Two links of a ladling arm swing about one fixed axis, and a drive shaft runs through the middle of it. Design the piece that carries all three. Z = 0 is the mounting plate's front face.

- Plate: a 62 bore, 20 deep, which goes on 18 into an oil-filled gear case; four M8 threads on an 84 circle. Other screws' recesses begin at 110 diameter.
- First link: two 50 x 80 x 16 bearings from Z 62 to 114, with up to 8 kN across them.
- Second link: the same bearings, Z 134 to 186, 2 kN. A loose ring fills the space between.
- The stack is drawn tight by a 3 mm washer and an M50 x 1.5 lock nut, 11 high.
- Shaft: 30 diameter, stepping down to 25 from Z 175; it needs a plain bearing there, and an oil seal at the gear case.
- 200 a year.

The two loads bend the 58 mm body most where it leaves the flange, at Z 14: 8 kN x 74 mm + 2 kN x 146 mm = 884 N m. A 58 mm body with a 31 mm bore sees 50 MPa there, which C45 bears easily. I turn it from bar, as everything is round about one axis, and grind the bearing seats.

A 106 mm flange, 14 thick, takes four sunk M8 screws and stays inside the neighbouring recesses. Behind it a 62 mm spigot, 34 long, passes through the plate and 14 mm into the gear case, so it centres both. It has 0.04 mm of play, through which oil would creep out, so it goes in with anaerobic sealant.

The 58 mm body ends at Z 62 as the first bearing's shoulder. From there the outside is 50 mm to Z 200. A relief from 187 to 190 ends the thread 1 mm inside the nut, so the nut can clamp.

Inside, the nose is bored to 32 for a 25 mm long bronze bush, and the rear end to 47 for a 7 mm lip seal.

The model, in OpenSCAD:

```openscad
// Hollow pivot.

$fn = 192;

CLEARANCE = 9;     // M8
COUNTERBORE = 14;  // M8
RELIEF = 3;        // width of the groove that ends a fine thread
SLIP = 0.04;       // off a spigot or a journal in a bush
EDGE = 1;
B6010 = [50, 80, 16];
SEAL_30 = [30, 47, 7];
BUSH = [25, 32, 25];

PILOT = 62;
FLANGE_T = 14;
FLANGE_SPIGOT = 34;
PIVOT_D = 106;
PIVOT_CIRCLE = 84;
PIVOT_SHOULDER = 58;
PIVOT_BORE = 31;
PIVOT_NOSE = 200;
PIVOT_THREAD = 190;
ROCKER_BEARING_Z = 62;

eps = 0.01;

// A hole for an M8 screw, down from z = 0, with a seat for its head.
module counterbored(through, seat = 8.5) {
    translate([0, 0, -through - eps])
        cylinder(d = CLEARANCE, h = through + 2 * eps);
    translate([0, 0, -seat])
        cylinder(d = COUNTERBORE, h = seat + eps);
}

module groove(d, root, z, width) {
    translate([0, 0, z])
        linear_extrude(width)
            difference() {
                circle(d = d + 2);
                circle(d = root);
            }
}

module thread_relief(d, z) {
    groove(d, d - 2.3, z, RELIEF);
}

// The turned body, with its outer corners chamfered.
module body() {
    spigot_r = PILOT / 2 - SLIP / 2;
    flange_r = PIVOT_D / 2;
    shoulder_r = PIVOT_SHOULDER / 2;
    journal_r = B6010[0] / 2;
    bush_r = BUSH[1] / 2;
    bore_r = PIVOT_BORE / 2;
    seal_r = SEAL_30[1] / 2;
    seal_z = SEAL_30[2] - FLANGE_SPIGOT;
    bush_z = PIVOT_NOSE - BUSH[2];

    rotate_extrude()
        polygon([
            // outside, upwards
            [spigot_r - EDGE, -FLANGE_SPIGOT],
            [spigot_r, -FLANGE_SPIGOT + EDGE],
            [spigot_r, 0],
            [flange_r - EDGE, 0],
            [flange_r, EDGE],
            [flange_r, FLANGE_T - EDGE],
            [flange_r - EDGE, FLANGE_T],
            [shoulder_r, FLANGE_T],
            [shoulder_r, ROCKER_BEARING_Z - EDGE],
            [shoulder_r - EDGE, ROCKER_BEARING_Z],
            [journal_r, ROCKER_BEARING_Z],
            [journal_r, PIVOT_NOSE - EDGE],
            [journal_r - EDGE, PIVOT_NOSE],
            // inside, downwards
            [bush_r + EDGE, PIVOT_NOSE],
            [bush_r, PIVOT_NOSE - EDGE],
            [bush_r, bush_z],
            [bore_r, bush_z],
            [bore_r, seal_z + EDGE],
            [bore_r + EDGE, seal_z],
            [seal_r, seal_z],
            [seal_r, -FLANGE_SPIGOT + EDGE],
            [seal_r + EDGE, -FLANGE_SPIGOT]
        ]);
}

module pivot() {
    difference() {
        body();
        thread_relief(B6010[0], PIVOT_THREAD - RELIEF);
        for (a = [45 : 90 : 315])
            rotate([0, 0, a])
                translate([PIVOT_CIRCLE / 2, 0, FLANGE_T])
                    counterbored(FLANGE_T);
    }
}

pivot();
```
